Someone loading cargo into a drone's hold must not reach the battery bay behind it, so the opening in the frame between them needs a cover. Heights are from the ground. The frame is a flat aluminium ring whose inner edge lies 55 mm in from the pod's outer lines, which are supplied as a surface. Its main opening runs from a cross member with its top at 1000 up to 1837. Cable looms cross through it between 1800 and 1837 and must stay free. Under the cross member, slots from 870 to 920 lead into the bay as well; the hold's floor, from 870 to 876, stops 2 mm short of the frame. At its sides it stops about 130 mm short of the skin, and a hand that goes down there finds more openings in the frame, about 70 mm high, with their tops at 790. A charge inlet sits in the cross member, its flange between 934 and 976. The cargo is lashed elsewhere, so the cover meets only hands and loose straps. Mass counts; ten are needed a year.

Nothing leans on this cover, so it can be as thin as sheet that still handles well: 0.5 mm of 5052-H32, about 1.65 kg with the two smaller sheets under it. All three are cut by laser as one flat blank, without folds. Four links 5 mm wide hold them together, and are snipped off flush before fitting, as the sheets go in one by one.

The cover's curved sides follow the pod's lines 25 mm in. The ring's inner edge lies at 55 mm, so the sheet laps it by 30 mm down both sides, and that lap is the bonding face. No holes are needed, and the bond line stops the thin sheet from rattling.

The lower edge is straight at a height of about 990 and laps the cross member by 10 mm. The upper edge is straight at about 1770, 30 mm under the lowest loom, so the cables need no slots or grommets. The price is an open strip about 67 mm high at the top, and an arm goes through it up to the shoulder. So the cover alone does not keep a loader out of the bay: anything live within 850 mm of that strip needs a guard of its own.

With the cover alone, the slots under the cross member would leave 44 mm clear above the floor, enough for a hand, and the openings below 790 would let one through past the floor's sides. Two smaller sheets close them, for about 0.25 kg. They lie on the frame's hold side, so a push presses them against its metal.

The upper one runs from 860 to 930. It laps the metal by 10 mm above and below the slots, and ends 4 mm under the charge inlet's flange. It slides down into the 2 mm gap behind the floor, with notches for the two keels that pass through the frame and the four floor rails that end on it. It is bonded along its top and sides; its lower edge only rests against the frame.

The lower one ends at 800, 10 mm above the openings, and laps the ring by 30 mm like the cover. Two notches in its upper edge let it rise past the keels, so it is bonded in from below, before the belly panel under the hold is fitted.

CAD program (build123d, mm):

```python
"""Bulkhead, a cover and two smaller sheets under it, drawn as one blank, flat in their places: x to port, y the height above the ground, z the thickness, towards the hold. In the pod's lines y runs aft and z up."""

import math
from collections import namedtuple
from functools import cache
from build123d import *

X, Y, Z = Vector(1, 0, 0), Vector(0, 1, 0), Vector(0, 0, 1)
Tube = namedtuple("Tube", "w h wall r")
POD = [(-1895, 785, 800, 825, 230, 300, 230),
       (-1895, 675, 780, 955, 465, 615, 455),
       (-1800, 540, 790, 1135, 585, 755, 590),
       (-1615, 485, 900, 1410, 600, 830, 595),
       (-1370, 480, 970, 1650, 620, 825, 575),
       (-1190, 478, 1065, 1890, 612, 820, 580),
       (-1050, 490, 1085, 1925, 610, 820, 585),
       (-750, 525, 1115, 1925, 590, 810, 580),
       (-300, 590, 1160, 1922, 560, 783, 555),
       (300, 695, 1240, 1917, 505, 730, 510),
       (900, 820, 1345, 1910, 420, 630, 450),
       (1400, 1010, 1445, 1850, 330, 475, 345),
       (1700, 1330, 1540, 1720, 240, 320, 240),
       (1700, 1520, 1540, 1560, 105, 140, 105)]
QUARTER = [(0, 0, 1), (0.45, 0, 1), (0.83, 0, 0.985), (1, 0, 0.885), (1, 0.53, 0.655), (1, 0.92, 0.32)]
ROUND = 4 * len(QUARTER)
LAP = 30
CHIN_Z = 755
SPAR_Y = -1000
BEAM_Y = 870
RAIL = Tube(40, 40, 1.5, 3)
FRAME_T = 2
FRAME_BAND = 55
LONGERON_Z = 1832
FLOOR_Z = 870
DECK_TOP = 1000
FRAMES = [(SPAR_Y - RAIL.w / 2 - FRAME_T, CHIN_Z + 12, 1780, FLOOR_Z, 1750),
          (-640, CHIN_Z + 12, 1745, FLOOR_Z, LONGERON_Z + 5),
          (110, 745, 1745, DECK_TOP, LONGERON_Z + 5),
          (BEAM_Y + RAIL.w / 2, 1040, 1745, DECK_TOP, 1750),
          (1130, 1180, 1680, 1050, 1820)]
BULKHEAD_T, BULKHEAD_Z = 0.5, (980, 1785)
# The sheets over the slots and over the openings below them: lower and upper limit, and notches on both sides (x, width, lower and upper edge)
SHEETS = [(860, 930, [(230, 110, 850, 875), (478, 50, 850, 875)]),  # round keel and inner floor rail, and round the outer rail
          (600, 800, [(260, 50, 735, 810)])]  # round the keel
LINK, LINKS = (5, 70), [(x, z) for x in (-400, 400) for z in (830, 960)]  # they bridge the 60 between the sheets, and are snipped off before fitting


def closed(edges):
    face = Face(Wire([*edges, Edge.make_line(edges[-1] @ 1, edges[0] @ 0)]))
    return face if face.normal_at().Z > 0 else -face


def blend(rows, u):
    weights = ((1 - u) ** 3, 3 * u**3 - 6 * u * u + 4, -3 * u**3 + 3 * u * u + 3 * u + 1, u**3)
    return [sum(w * v for w, v in zip(weights, column)) / 6 for column in zip(*rows)]


@cache
def pod_section(t):
    rows = [[2 * a - b for a, b in zip(POD[0], POD[1])], *POD, [2 * a - b for a, b in zip(POD[-1], POD[-2])]]
    k = max(0, min(int(t), len(rows) - 4))
    y, belly, waist, roof, low, wide, high = blend(rows[k:k + 4], t - k)
    lower, upper = ([(half * a + (wide - half) * b, waist + (z - waist) * c) for a, b, c in QUARTER] for half, z in ((low, belly), (high, roof)))
    side = [*lower, (wide, waist), *upper[::-1]]
    return [(x, y, z) for x, z in side] + [(-x, y, z) for x, z in side[-2:0:-1]]


def pod_lines(u, t):
    """The skin at u round the section (0 the keel line, then up the port side) and t rows from the nose."""
    k = math.floor(u)
    return Vector(*blend([pod_section(t)[(k + i) % ROUND] for i in (-1, 0, 1, 2)], u - k))


@cache
def pod_point(u, t, h=0.001):
    """A point of the skin and its inward normal."""
    return pod_lines(u, t), (pod_lines(u + h, t) - pod_lines(u - h, t)).cross(pod_lines(u, t + h) - pod_lines(u, t - h)).normalized()


def pod_find(first, second, u, t, h=0.001):
    """(u, t) where the skin meets two planes, each (normal, distance), near the given place."""
    for _ in range(25):
        p = pod_lines(u, t)
        du, dt = (pod_lines(u + h, t) - p) / h, (pod_lines(u, t + h) - p) / h
        (a, b, e), (c, d, f) = ((n.dot(du), n.dot(dt), far - n.dot(p)) for n, far in (first, second))
        if abs(e) + abs(f) < 1e-6:
            break
        step = ((e * d - b * f) / (a * d - b * c), (a * f - e * c) / (a * d - b * c))
        u, t = (v + s / max(1, 2 * math.hypot(*step)) for v, s in zip((u, t), step))
    return u, t


def girth(y, u0, u1, depth, thickness=0):
    """Arcs in (x, z) round the pod at y, from u0 to u1, for a plate that stays `depth` under the lines."""
    t, count, points = pod_find((Y, y), (X, 0), 0, 8)[1], math.ceil(3 * abs(u1 - u0)), []
    for k in range(2 * count + 1):
        p, n = pod_point(u0 + (u1 - u0) * k / (2 * count), t)
        across = Vector(n.X, n.Z)
        points.append(Vector(p.X, p.Z) + across * ((depth + abs(n.Y) * thickness / 2) / across.length**2))
    return [Edge.make_three_point_arc(*points[2 * k:2 * k + 3]) for k in range(count)]


def girth_at(y, z):
    return pod_find((Y, y), (Z, z), 6, 8)[0]


def chained(*runs):
    edges = list(runs[0])
    for run in runs[1:]:
        edges += [Edge.make_line(edges[-1] @ 1, run[0] @ 0), *run]
    return closed(edges)


y = FRAMES[2][0]
a, b = (girth_at(y, z) for z in BULKHEAD_Z)
with BuildPart() as bulkhead:
    extrude(chained(girth(y, a, b, FRAME_BAND - LAP), girth(y, ROUND - b, ROUND - a, FRAME_BAND - LAP)), BULKHEAD_T)
    outline = closed(girth(y, 0.3, ROUND - 0.3, FRAME_BAND - LAP))
    for low, high, notches in SHEETS:
        with BuildSketch():
            add(outline)
            with Locations((0, low)):
                Rectangle(2000, high - low, align=(Align.CENTER, Align.MIN), mode=Mode.INTERSECT)
            for x, wide, bottom, top in notches:
                with Locations((-x, bottom), (x, bottom)):
                    Rectangle(wide, top - bottom, align=(Align.CENTER, Align.MIN), mode=Mode.SUBTRACT)
        extrude(amount=BULKHEAD_T)
    with BuildSketch():
        with Locations(*LINKS):
            Rectangle(*LINK)
    extrude(amount=BULKHEAD_T)

result = bulkhead.part
```
